A glasshouse rail cart needs a post that carries its control box above the load; it stands on 2 mm deck sheet, centred over a 30 mm wide tube that runs across the cart, and a 6 mm vent in the sheet opens under its middle. Its top meets the flat underside of a 250 × 180 mm shelf, which slopes 12 degrees down to the rear and lies 900 mm above the deck on the post's axis, while two sloping struts meet its left and right sides about 280 mm up and a 7 mm cable runs down its back. It has to take a 200 N push at the top from any side and a 500 N knock from a crate up to 300 mm above the deck, in damp air; 400 are needed a year.

The push fore and aft decides the section, since the struts only help sideways: 200 N × 0.90 m = 180 N m at the foot. The crate's knock gives less, 150 N m.

A mild steel tube of 50 × 25 × 2 mm has a section modulus of about 2,290 mm³ in its weaker direction, so the foot sees 79 MPa. Its 25 mm depth keeps the whole foot over the 30 mm cross tube, and not on bare sheet. The 50 mm side lies across the cart, which gives the cable a flat back to run down.

It is sawn from stock tube: square at the foot, and at 12 degrees at the top, so that the shelf rests on the wall all round. Both ends stay open, and the deck's vent leads into the bore; hot air can escape there, along the joint between sheet and cross tube, while the ends are welded shut.

The model, in build123d:

```python
"""Mast."""

import math
from build123d import *

DECK_Z = 285
MAST_W = 50
MAST_D = 25
MAST_WALL = 2
MAST_R = 3
SHELF_T = 2.5
SHELF_Z = 1188
SHELF_TILT = 12
MAST_L = SHELF_Z - SHELF_T / math.cos(math.radians(SHELF_TILT)) - DECK_Z


def box_section(width, depth, wall, radius):
    with BuildSketch() as section:
        RectangleRounded(width, depth, radius)
        RectangleRounded(width - 2 * wall, depth - 2 * wall, radius - wall, mode=Mode.SUBTRACT)
    return section.sketch


with BuildPart() as mast:
    extrude(box_section(MAST_W, MAST_D, MAST_WALL, MAST_R), MAST_L + MAST_D)
    split(bisect_by=Plane(Pos(0, 0, MAST_L) * Rot(-SHELF_TILT, 0, 0)), keep=Keep.BOTTOM)

result = mast.part
```
